At the rear of a servo motor's stator, a ring surrounds the winding ends, carries the rear housing and supports half of the terminal box. Distances run rearward from the stack's rear face; heights are from the motor axis.

- Stack outline: 120 mm square, corners cut back to 38.5 mm.
- Taped winding ends: out to a radius of 52.3 mm and 21.5 mm long, potted in resin.
- Two 5 mm pins, 7.5 mm proud, on one diagonal of (±32, ±53.5).
- Four M5 tie screws at (±53.5, ±32), 5 kN each.
- Rear housing: a socket of 112 mm, 5.4 mm deep, with a 109 × 1.5 O-ring. The ring's register has to run true to the stator's bore within 0.03 mm.
- Terminal box: flat foam gasket and two metal feet at a height of 60 mm. Its M4 screws enter 6.4 mm, at 5 mm from the stack and 26 mm to each side.
- Yearly need 5,000; protection IP54.

The winding ends set the length: at 21.5 mm the ring covers them, and the rear housing meets a plain joint. Die casting in A380 forms the deep inside, which is drafted by 1.5° and leaves walls of about 4 mm at the flats.

The top needs more metal. There the bay is 45 mm wide instead of 53, so that the M4 holes at 26 mm stay in solid material; they are tapped 7.5 mm deep. The outside has 0.75° of draft and would fall by 0.28 mm over the length, so a pad 72 mm wide keeps the top level for feet and gasket, and is milled.

A 4 mm shelf carries the spigot, 111.94 mm in diameter and 5 mm long, with the O-ring's groove. Its 107 mm bore clears the winding by 1.2 mm. Spigot and joint face are turned on the potted stator, from its own bore.

The part in FreeCAD (millimetres):

```python
"""Rear stator ring."""

import math
import FreeCAD as App
import Part
from FreeCAD import Vector

FRAME = 120
RELIEF = 38.5  # the corners are cut back to here, for the heads of the mounting bolts
RELIEF_R = 10
EDGE_R = 1.2
FRONT_L = 38.5
FRONT_RING_L = 9
SHEET = 0.5
SHEETS = 110  # a sheet more or less brings the stack within 0.25 of its length
STACK_L = SHEETS * SHEET
REAR_RING_L = 21.5
DRAFT = 0.75  # outer faces of the die castings
STACK_FRONT = -FRONT_L - FRONT_RING_L
STACK_REAR = STACK_FRONT - STACK_L
LEAD_IN = 0.5
SPIGOT_D, SPIGOT_L, SPIGOT_PLAY = 112, 5, 0.06
RING_BORE, RING_CAVITY_D, RING_WALL, RING_SHELF = 107, 110, 4, 4
BAY_W, BAY_R = 53, 3.5  # the rings' insides reach into the lobes
CAVITY_DRAFT = 1.5
GROOVE_D, GROOVE_W, GROOVE_AT = 109.7, 2, 1.3
LOBE_FAR, LOBE_NEAR = 53.5, 32  # screws and pins lie in the eight lobes beside the corner reliefs
TIE_D = 5
PIN_D = 5
BOSS_D = 7
BOX_AT = -121
PAD_W = 72  # the flat on the housings' tops
BOX_SCREW = 4
BOX_THREAD_DEPTH = 7.5
BOX_SCREW_FRONT, BOX_SCREW_REAR = (13.5, 26), (-25, 17)  # along and across
PITCH = {2.5: 0.45, 3: 0.5, 4: 0.7, 5: 0.8, 6: 1}
TAP_DRILL = {2.5: 2.05, 3: 2.5, 4: 3.3, 5: 4.2, 6: 5}
CLEARANCE = {2.5: 2.9, 3: 3.4, 4: 4.5, 5: 5.5}
CORNERS = [(1, 1), (-1, 1), (-1, -1), (1, -1)]
TIE_SPOTS = [(i * LOBE_FAR, j * LOBE_NEAR) for i, j in CORNERS]
PIN_SPOTS = [(i * LOBE_NEAR, j * LOBE_FAR) for i, j in CORNERS]
BOX_SPOTS = [(x, j * y) for x, y in (BOX_SCREW_FRONT, BOX_SCREW_REAR) for j in (-1, 1)]
Z = Vector(0, 0, 1)


def tan(degrees):
    return math.tan(math.radians(degrees))


def half_section(*corners):
    """A section to revolve about Z. A corner is (radius, z)."""
    points = [Vector(r, 0, z) for r, z in corners]
    return Part.Face(Part.makePolygon(points + points[:1]))


def turned_arc(turn, x, y, r, first, last):
    """An arc of an outline, turned about Z: centre, radius, and the outward normal's first and last angle.

    The radius is negative where the outline is hollow, and 0 at a sharp inward corner.
    """
    centre = App.Rotation(Z, turn).multVec(Vector(x, y, 0))
    return centre, r, first + turn, last + turn


def arc_point(arc, angle, inset, z):
    """The point of an arc at an angle, with the outline moved inwards by inset."""
    r, a = arc[1] - inset, math.radians(angle)
    return arc[0] + Vector(r * math.cos(a), r * math.sin(a), z)


def outline_face(arcs, inset, z):
    """The face inside an outline of arcs, counterclockwise, and the straight lines between them."""
    edges = []
    for arc, following in zip(arcs, arcs[1:] + arcs[:1]):
        first, last = arc[2:]
        end = arc_point(arc, last, inset, z)
        if abs(arc[1] - inset) > 1e-6:
            middle = arc_point(arc, (first + last) / 2, inset, z)
            edges.append(Part.Arc(arc_point(arc, first, inset, z), middle, end).toShape())
        start = arc_point(following, following[2], inset, z)
        if end.distanceToPoint(start) > 1e-6:
            edges.append(Part.LineSegment(end, start).toShape())
    return Part.Face(Part.Wire(edges))


def drafted(arcs, height, draft, edge_r=0):
    """A solid on an outline at z = 0 that narrows upwards, with its top edge rounded."""
    slope = math.radians(draft)
    inset = (height - edge_r) * math.tan(slope) + edge_r / math.cos(slope)
    wall_end = (inset - edge_r * math.cos(slope), height - edge_r + edge_r * math.sin(slope))
    half_way = math.radians(135 - draft / 2)
    round_middle = (inset + edge_r * math.cos(half_way), height - edge_r + edge_r * math.sin(half_way))

    def side(arc, angle):
        foot, bend = arc_point(arc, angle, 0, 0), arc_point(arc, angle, *wall_end)
        edges = [Part.LineSegment(foot, bend).toShape()]
        if edge_r:
            middle, top = arc_point(arc, angle, *round_middle), arc_point(arc, angle, inset, height)
            edges.append(Part.Arc(bend, middle, top).toShape())
        return edges

    faces = [outline_face(arcs, 0, 0), outline_face(arcs, inset, height)]
    for arc, following in zip(arcs, arcs[1:] + arcs[:1]):
        first, last = arc[2:]
        faces += [edge.revolve(arc[0], Z, last - first) for edge in side(arc, first)]
        along = arc_point(following, following[2], 0, 0) - arc_point(arc, last, 0, 0)
        if along.Length > 1e-6:
            faces += [edge.extrude(along) for edge in side(arc, last)]
    skin = Part.makeCompound(faces)
    skin.sewShape()
    return Part.makeSolid(skin.Shells[0])


def body_outline():
    """The square with relieved corners that every section of the body has."""
    far, near, relief = FRAME / 2 - EDGE_R, RELIEF - EDGE_R, RELIEF + RELIEF_R
    arcs = []
    for turn in (0, 90, 180, 270):
        arcs += [
            turned_arc(turn, far, -near, EDGE_R, -90, 0),
            turned_arc(turn, far, near, EDGE_R, 0, 90),
            turned_arc(turn, relief, relief, -RELIEF_R, 90, 0),
        ]
    return arcs


def drill_depth(thread, depth):
    return depth + 2 * PITCH[thread]


def blind_hole(d, depth):
    """A drilled hole from z = 0 down, with the drill's point."""
    section = half_section((0, 0), (d / 2, 0), (d / 2, -depth), (0, -depth - d / 2 / tan(59)))
    return section.revolve(Vector(), Z, 360)


def tapped_hole(thread, depth):
    hole = Part.makeCylinder(thread / 2, depth, Vector(0, 0, -depth))
    return hole.fuse(blind_hole(TAP_DRILL[thread], drill_depth(thread, depth))).removeSplitter()


def spigot():
    """The male half of a housing joint, with its O-ring groove, from z = 0 up."""
    r, floor = (SPIGOT_D - SPIGOT_PLAY) / 2, GROOVE_D / 2
    section = half_section((RING_BORE / 2, 0), (r, 0), (r, GROOVE_AT), (floor, GROOVE_AT), (floor, GROOVE_AT + GROOVE_W), (r, GROOVE_AT + GROOVE_W),
                           (r, SPIGOT_L - LEAD_IN), (r - LEAD_IN, SPIGOT_L), (RING_BORE / 2, SPIGOT_L))
    return section.revolve(Vector(), Z, 360)


def ring_room(length, top_bay=BAY_W):
    """The drafted inside of a stator ring, from the stack at z = 0 up to the shelf under its spigot."""
    r = RING_CAVITY_D / 2
    far = FRAME / 2 - RING_WALL - BAY_R
    bays = [BAY_W, top_bay, BAY_W, BAY_W]  # counterclockwise from +x
    arcs = []
    for i, (bay, next_bay) in enumerate(zip(bays, bays[1:] + bays[:1])):
        turn = 90 * i
        near = bay / 2 - BAY_R
        # the round part of the wall runs from this bay to the next
        a = math.asin(bay / 2 / r)
        b = math.pi / 2 - math.asin(next_bay / 2 / r)
        start, end = math.degrees(a), math.degrees(b)
        arcs += [
            turned_arc(turn, far, -near, BAY_R, -90, 0),
            turned_arc(turn, far, near, BAY_R, 0, 90),
            turned_arc(turn, r * math.cos(a), r * math.sin(a), 0, 90, start),
            turned_arc(turn, 0, 0, r, start, end),
            turned_arc(turn, r * math.cos(b), r * math.sin(b), 0, end, 0),
        ]
    return drafted(arcs, length - RING_SHELF, CAVITY_DRAFT, 0.6)


def rear_ring_room():
    return ring_room(REAR_RING_L, 2 * BOX_SCREW_FRONT[1] - BOSS_D)


def stator_ring(length, room):
    """An end ring of the stator: it lies on the stack at z = 0, and carries a housing on its spigot.

    Spigot, groove and joint face are turned last, on the potted stator, from a mandrel in its bore.
    """
    ring = drafted(body_outline(), length, DRAFT).cut(room)
    ring = ring.fuse(spigot().translated(Vector(0, 0, length)))
    through = length + SPIGOT_L + 2
    holes = [Part.makeCylinder(RING_BORE / 2, through, Vector(0, 0, -1))]
    holes += [Part.makeCylinder(CLEARANCE[TIE_D] / 2, through, Vector(x, y, -1)) for x, y in TIE_SPOTS]
    holes += [Part.makeCylinder(PIN_D / 2, through, Vector(x, y, -1)) for x, y in PIN_SPOTS]
    return ring.cut(holes).removeSplitter()


ring = stator_ring(REAR_RING_L, rear_ring_room())
pad = Part.makeBox(PAD_W, 2, REAR_RING_L, Vector(-PAD_W / 2, FRAME / 2 - 2, 0))
ring = ring.fuse(pad).removeSplitter()
for x, y in BOX_SPOTS[:2]:
    hole = tapped_hole(BOX_SCREW, BOX_THREAD_DEPTH)
    place = App.Placement(Vector(y, FRAME / 2, STACK_REAR - BOX_AT - x), App.Rotation(Vector(1, 0, 0), -90))
    ring = ring.cut(hole.transformed(place.toMatrix()))

result = ring
Part.show(result)
```
